- Two of these upright plates per warehouse robot join its lift to the rear castors and the front cross web; 6000 a year.
- Datum: floor under the lift's centre; x forward, z up. Inner faces 238 mm apart, with the lift between them.
- Base plate: top at z 34, slots 30.2 x 5.2 at x −270, 0, 250.
- Lift: bolted at x ±95 to seats 5 thick on the base plate, welded along the inner faces from x −116 to 116.
- Cross web: 6 thick, centred on x 199, up to z 150, slotted from below to z 92 to interlock.
- Rear castor deck: x −446 to −354, top at z 108. Castor wheels sweep to x −325 below it.
- Trays above start at z 152, screwed on by M5 at z 135, x −365, −275, ±50.
- M12 switches at x 107, z 68 and 118.
- Motor leads pass in a 56 x 44 grommet, corner radius 12, at x −235, z 78.
- Load: 3.2 kN upward at x −400 under braking, held down by the lift.
- Dry, indoors.

The plate is a beam on edge, loaded at its rear end. S355, 5 mm thick and 116 mm high, is laser-cut with all its openings in one pass, then tapped M5.

The plate's worst section is at the castor deck's front edge, x = −354, where 42 mm of height is left. There 3.2 kN x 46 mm = 147 N m meets 1470 mm³, which gives 100 MPa, under a third of the yield stress, even without the help of the deck welded below. Next comes the 50 mm window at x = −135. There 3.2 kN x 265 mm = 848 N m meets about 9300 mm³, which gives some 90 MPa, a quarter of the yield stress. The five round windows save roughly 0.45 kg a plate, and the load leaves room for them.

At the rear the lower edge steps up over the castor deck and its heel stops at x = −318, 7 mm clear of the sweeping wheels. Three tabs drop into the base plate. A slot 6.4 mm wide, open at the top down to z = 92, takes the cross web. Both sides use the same flat plate, so the grommet's window is cut in each.

CAD program (build123d, mm):

```python
"""Spine, drawn lying flat: x is the robot's x, y its height z above the floor, and z the plate's thickness."""

from build123d import *

BASE_Z = 28
BASE_T = 6
FLOOR = BASE_Z + BASE_T
SPINE_T = 5
SPINE_TOP = 150
SPINE_END = 445
SPINE_HEEL = -318
SPINE_WINDOWS = [(-135, 50), (-36, 50), (36, 50), (243, 56), (365, 64)]
WINDOW_Z = 86
WEB_X = 196
WEB_T = 6
LAP_Z = 92
TAB_L = 30
TAB_H = 5
SPINE_TABS = (-270, 0, 250)
LAP_PLAY = 0.4
LEAD_WINDOW_AT = (-235, 78)
LEAD_WINDOW = (56, 44, 12)
CASTOR_H = 98
SHELF_T = 10
CASTOR_SEAT = (92, 104)
REAR_CASTOR = (-400, 125)
FLAG_X = 107
LIMIT_ZS = (68, 118)
TRAY_SCREW_Z = 135
TRAY_SCREW_XS = (-365, -275)
SHELF_SCREW_XS = (-50, 50)


def rods(points, d, z0, z1, mode=Mode.ADD, plane=Plane.XY):
    """Round bosses from z0 to z1 above a plane, in the part that is being built."""
    with Locations(plane), Locations(*[(x, y, (z0 + z1) / 2) for x, y in points]):
        Cylinder(d / 2, abs(z1 - z0), mode=mode)


def holes(points, d, z0, z1, plane=Plane.XY):
    rods(points, d, z0, z1, Mode.SUBTRACT, plane)


def outline(corners):
    """A sketch from corners (x, y) or (x, y, radius)."""
    with BuildSketch() as sketch:
        with BuildLine():
            Polyline(*[c[:2] for c in corners], close=True)
        make_face()
        for x, y, r in [c for c in corners if len(c) > 2]:
            fillet(sketch.vertices().sort_by_distance((x, y, 0))[0], r)
    return sketch.sketch


def tabs(places):
    """Tabs under the lower edge of the sketch that is being drawn; they locate it in the base plate for welding."""
    with Locations(*[(u, FLOOR) for u in places]):
        Rectangle(TAB_L, 2 * TAB_H)


deck, arch = CASTOR_H + SHELF_T, REAR_CASTOR[0] + CASTOR_SEAT[0] / 2
with BuildPart() as spine:
    with BuildSketch():
        add(outline([(SPINE_HEEL, FLOOR), (SPINE_END, FLOOR), (SPINE_END, 110, 6), (330, SPINE_TOP), (-385, SPINE_TOP), (-SPINE_END, 120, 6), (-SPINE_END, deck),
                     (arch, deck), (arch, CASTOR_H - 6), (SPINE_HEEL, 60, 20)]))
        tabs(SPINE_TABS)
        with Locations((WEB_X + WEB_T / 2, SPINE_TOP)):
            Rectangle(WEB_T + LAP_PLAY, 2 * (SPINE_TOP - LAP_Z), mode=Mode.SUBTRACT)
        with Locations(LEAD_WINDOW_AT):
            RectangleRounded(*LEAD_WINDOW, mode=Mode.SUBTRACT)  # the lift motor's leads pass here
    extrude(amount=SPINE_T)
    for x, d in SPINE_WINDOWS:
        holes([(x, WINDOW_Z)], d, 0, SPINE_T)
    holes([(x, TRAY_SCREW_Z) for x in TRAY_SCREW_XS + SHELF_SCREW_XS], 5, 0, SPINE_T)
    holes([(FLAG_X, z) for z in LIMIT_ZS], 12.5, 0, SPINE_T)

result = spine.part
```
